Our model loader's cab needs an interior: floor, driver's seat, two levers and a lap bar. It hides the wiring and also joins the cab to the tub. x runs rearward, y from the middle plane, z up from the ground.

- Tub sides: inner faces at y = ±34, painted, top edge at z = 69.5. M1.6 screws come in at (x, z) = (1.5, 64) and (41.5, 64).
- Cab sides: same inner faces, above the tub. M1.6 screws at (-14, 76.5) and (58, 93).
- Screws reach up to 4.5 mm inside the faces.
- Tank filler below: 8 mm plug at x = -18, y = 20, unscrewed from above.
- Lamp wires rise at x = 56.5, y = 27.
- The front door, leaning back 10.5°, is acrylic and is held shut by two 5 x 2 mm magnets: one in the door, flush with its inner face at (-17, 85), y = 10, and one in this piece, against it.

Handling loads only. 300 a year.

So many shapes in one piece, at 300 a year, point to sintered nylon: it needs no mould and allows hollows and bosses anywhere. I use black PA12.

The floor is 1.5 mm thick. Below z = 69.5 the piece is 67.6 mm wide, so it drops into the painted tub with 0.2 mm a side; above that it fills the cab's 68 mm. Bosses under the floor take the tub screws, and solid blocks at front and rear take the cab screws. All have 1.3 mm pilot holes, at least 5.3 mm deep, in which thread-forming screws cut their own thread. Cheeks 2 mm thick stiffen the sides.

The seat is 32 mm wide and hollow from below, which saves powder. The levers are 3 mm thick with 5 mm knobs, stout enough for fingers. A notch of 5 mm radius in the front edge clears the filler plug, and a 4 mm hole passes the wires. A block at the front stops the door and holds the magnet in a recess of 5.2 x 2 mm, glued in with the pole forward that attracts the door's magnet.

CAD program (CadQuery, mm):

```python
"""Seat insert. Floor, seat, levers and lap bar in one piece."""

import cadquery as cq

SIDES = (-1, 1)
PLATE = 2
SHEET = 1.5
PILOT = 1.3
TUB = 36
SILL = 69.5
INSIDE = TUB - PLATE
DROP_IN = INSIDE - 0.2  # what drops into the painted tub
BELLY = (93.5, 21)
SEAT_BOLTS = [(1.5, 64), (41.5, 64)]
CAB_BOLTS = [(-14, 76.5), (58, 93)]
DOOR_HINGE = (-5.5, 120)
DOOR_LEAN = 10.5
DOOR_SPAN = (-41.5, 17)
DOOR_BOW = 6.5
MAGNET, DOOR_CATCH = (5, 2), (SHEET - DOOR_BOW, 10, DOOR_SPAN[0] + 5)
LAMP_WIRES = (56.5, 27)
TANK = (-16, BELLY[1] + PLATE + 20)
FILLER = (-2, 20)


def slab(points, half_width):
    """A side profile of (x, z) points, extruded to both sides of the middle."""
    return cq.Workplane("XZ").polyline(points).close().extrude(half_width, both=True)


part = slab(
    [(-17, SILL - 1.5), (49.5, SILL - 1.5), (62, 90), (62, 96.5), (55, 96.5), (55, 89.5),
     (59.5, 89.5), (48.5, SILL), (-10, SILL), (-10, 78.5), (-16, 78.5)],
    INSIDE,
)

side_plane = cq.Workplane("XZ", origin=(0, INSIDE, 0))
bosses = side_plane.pushPoints(SEAT_BOLTS).rect(6, 9).extrude(7)
part = part.union(bosses).union(bosses.mirror("XZ"))

# cheeks that carry the cab
cheek = (
    side_plane
    .polyline([(-16, 64), (47, 64), (62, 90), (55, 90), (44, 80), (-16, 78.5)])
    .close()
    .extrude(2)
)
part = part.union(cheek).union(cheek.mirror("XZ"))

# door stop
magnet = cq.Workplane("YZ", origin=DOOR_CATCH).circle((MAGNET[0] + 0.2) / 2).extrude(MAGNET[1])
door_stop = (
    cq.Workplane("XY")
    .box(4, 28, 16)
    .translate((DOOR_CATCH[0] + 2, 0, DOOR_SPAN[0] + 2))
    .cut(magnet)
    .rotate((0, 0, 0), (0, 1, 0), DOOR_LEAN)
    .translate((DOOR_HINGE[0], 0, DOOR_HINGE[1]))
)
part = part.union(door_stop)

seat = (
    slab([(12, SILL), (42, SILL), (43, 110), (36.5, 110), (33, 84), (10, 85.5)], 16)
    .edges("|Y and >Z")
    .fillet(2)
    .edges(cq.selectors.BoxSelector((9, -1, 83), (34, 1, 86)))
    .fillet(3)
)
part = part.union(seat)
part = part.cut(slab([(14, SILL - 2), (40, SILL - 2), (40, 81), (13, 82.5)], 14))

part = part.union(
    slab([(37.5, 109), (42, 109), (42, 118), (36.5, 118)], 8).edges("|Y and >Z").fillet(2)
)
part = part.union(
    slab([(40, 104), (54, 117), (52, 119.5), (39, 108)], 20).edges(">X or >Z").fillet(1)
)

levers = [(9, side * 24) for side in SIDES]
part = part.union(
    cq.Workplane("XY", origin=(0, 0, SILL)).pushPoints(levers).circle(1.5).extrude(18)
)
part = part.union(
    cq.Workplane("XY", origin=(0, 0, SILL + 16)).pushPoints(levers).circle(2.5).extrude(6)
)

part = part.cut(
    cq.Workplane("XY", origin=(TANK[0] + FILLER[0], FILLER[1], TANK[1] + 40))
    .circle(5)
    .extrude(-20)
)
part = part.cut(cq.Workplane("XY", origin=(*LAMP_WIRES, 97)).circle(2).extrude(-22))

pilots = side_plane.pushPoints(SEAT_BOLTS + CAB_BOLTS).circle(PILOT / 2).extrude(5.5)
part = part.cut(pilots).cut(pilots.mirror("XZ"))

# what goes into the tub is narrower
part = part.cut(
    cq.Workplane("XY", origin=(0, 0, SILL))
    .pushPoints([(20, side * INSIDE) for side in SIDES])
    .rect(80, 2 * (INSIDE - DROP_IN))
    .extrude(-12)
)

result = part
```
